Wanted: the end contact for an AA cell in a toy's moulded battery box. Each toy has two, so 200,000 a year. One touches a cell's plus end; the other has a coil spring, 4.6 mm across, soldered to it.

Datum: the corner where end wall and floor meet, on the cell's centre line.

- The cell's axis is 7.4 mm from the floor, and the door closes 14.9 mm from it.
- Lips on both sides of the end wall form a groove 10.3 mm wide and 0.35 mm deep, up to 8.3 mm from the floor.
- The floor is 1.2 mm thick. At the end wall it has a slot 3.6 by 0.8 mm, through which the current leaves the box.
- A 28 AWG lead is soldered on behind the floor.
- The cell presses with about 3 N. Current: 0.4 A, and 1.2 A for a moment.
- The contact must stay put while cells are changed.

The part needs a flat face for the cell, a way through the floor and a place to solder. One stamping from 0.3 mm strip does all three. It doesn't have to act as a spring, so plain DC01 steel is enough and is the cheapest choice. Nickel plating keeps the face clean and takes solder.

The plate is 10 mm wide, to slide into the 10.3 mm groove. It is 13 mm high, so it reaches well past the cell's axis at 7.4 mm and still ends 1.9 mm short of the door. Its corners are rounded by 0.5 mm, so that they don't catch on the way in.

A tag 3.2 mm wide goes through the slot. Once the plate is seated, the tag is bent over at a right angle behind the floor. That locks the contact without a rivet or glue, and the bent end, about 3 mm long, is the pad for the lead.

The model, in FreeCAD:

```python
"""Cell contact. The origin is the brief's datum: -Y runs from the floor toward the door, +Y out through the floor, and Z from the end wall toward the cell."""

import math
import FreeCAD as App
import Part
from FreeCAD import Vector

BAY_WALL = 1.2
CONTACT_THICK, CONTACT_W, CONTACT_H, CONTACT_CORNER = 0.3, 10, 13, 0.5
TAG_W = 3.2
TAG_L = 4.5
width = CONTACT_W

rise = BAY_WALL - CONTACT_THICK

plate = Part.makeBox(width, CONTACT_H, CONTACT_THICK, Vector(-width / 2, -CONTACT_H, 0))
corners = [e for e in plate.Edges if abs(e.Length - CONTACT_THICK) < 1e-6]
plate = plate.makeFillet(CONTACT_CORNER, corners)

# Side profile of the tag: out through the floor, then bent up
inner, outer = CONTACT_THICK, 2 * CONTACT_THICK
bend_z = 2 * CONTACT_THICK
top = bend_z + TAG_L - rise - 1.5 * CONTACT_THICK * math.pi / 2
c45 = math.sqrt(0.5)


def pt(y, z):
    return Vector(-TAG_W / 2, y, z)


profile = Part.Wire([
    Part.LineSegment(pt(0, 0), pt(rise, 0)).toShape(),
    Part.Arc(pt(rise, 0),
             pt(rise + outer * c45, bend_z - outer * c45),
             pt(rise + outer, bend_z)).toShape(),
    Part.LineSegment(pt(rise + outer, bend_z), pt(rise + outer, top)).toShape(),
    Part.LineSegment(pt(rise + outer, top), pt(rise + inner, top)).toShape(),
    Part.LineSegment(pt(rise + inner, top), pt(rise + inner, bend_z)).toShape(),
    Part.Arc(pt(rise + inner, bend_z),
             pt(rise + inner * c45, bend_z - inner * c45),
             pt(rise, CONTACT_THICK)).toShape(),
    Part.LineSegment(pt(rise, CONTACT_THICK), pt(0, CONTACT_THICK)).toShape(),
    Part.LineSegment(pt(0, CONTACT_THICK), pt(0, 0)).toShape(),
])
tag = Part.Face(profile).extrude(Vector(TAG_W, 0, 0))
tip = [e for e in tag.Edges
       if e.CenterOfMass.z > top - 0.01 and abs(e.CenterOfMass.x) > TAG_W / 2 - 0.01]
tag = tag.makeFillet(CONTACT_CORNER, tip)

result = plate.fuse(tag).removeSplitter()
Part.show(result)
```
